- Keeps two cables inside a moving table from sagging onto the guide rail, and presses them up into a rubber pad.
- Datum: table's middle x = 0, beam's middle plane y = 0, floor z = 0.
- Table: downward-facing seat at z 75.3, with M3 threads at x -64 and -55, y -23.6. Its recess spans x -77.5 to -50.5, y -28 to -16, then a channel from x -77.5 to -68 runs over the rail.
- Cables: 3.5 mm at x -75 and 2.5 mm at x -71.3, running along y with their undersides at z 75.3. The pad lies above them from y -24 to -18.
- Rail: top at z 73, y -11.5 to 21.5; it slides past underneath.
- Guide block: fixed in the table, x -68 to -17, y -20 to 30, z 66.5 to 81; the strap passes beside it without touching.
- Allow 5 N of cable push at the far end.
- No edge may cut a cable. 200 a year.

Only 2.3 mm separates the cables from the rail, so the strap has to be thin and stiff. Stainless 304, 1.5 mm thick, leaves 0.8 mm above the rail and needs no coating.

It is a flat L. The short leg takes both screws beside the rail, and a tongue 8.4 mm wide follows the cables to y 21, almost the rail's full width. Nothing holds the tongue's far end. At 5 N it bends 5 × 41.5³ / (3 × 193,000 × 2.36) = 0.26 mm. Twist in the short leg, taken from the screw at x -64 to the tongue's middle, adds up to about 5 × 44.6² × 8.8 / (75,000 × 5.9) = 0.20 mm. That makes 0.46 mm of the 0.8 mm, so the tongue still clears the rail by 0.34 mm.

Laser cutting gives the whole shape in one step, with no bends. Outer corners are rounded to 2 mm, and tumbling takes the sharpness off every edge that a cable touches.

CAD program (build123d, mm):

```python
"""Cable strap. x and y are the brief's; the underside is drawn at z = 0, and lies at z 73.8 in the table."""

from build123d import *

UP = (0, 0, 1)
CLEARANCE = {2.5: 2.7, 3: 3.4, 4: 4.5, 5: 5.5}
STRAP_Z = 75.3
STRAP_T = 1.5
STRAP_LEG, STRAP_TONGUE = (-77, -51, -26.7, -20.5), (-68.6, 21)  # from x, to x, from y, to y; the tongue, to x and y, keeps the cables off the rail
STRAP_SCREWS = [(x, sum(STRAP_LEG[2:]) / 2, STRAP_Z) for x in (-64, -55)]


def strap_outline():
    """In x and y."""
    (x0, x1, y0, y1), (x2, y2) = STRAP_LEG, STRAP_TONGUE
    with BuildSketch(mode=Mode.PRIVATE) as outline:
        Polygon((x0, y0), (x1, y0), (x1, y1), (x2, y1), (x2, y2), (x0, y2), align=None)
        fillet(outline.vertices().sort_by_distance((x2, y1))[1:], 2)
        fillet(outline.vertices().sort_by_distance((x2, y1))[0], 0.5)
        with Locations(*[p[:2] for p in STRAP_SCREWS]):
            Circle(CLEARANCE[3] / 2, mode=Mode.SUBTRACT)
    return outline.sketch


outline = strap_outline()
thickness = STRAP_T

with BuildPart() as piece:
    extrude(outline, amount=thickness, dir=UP)

result = piece.part
```
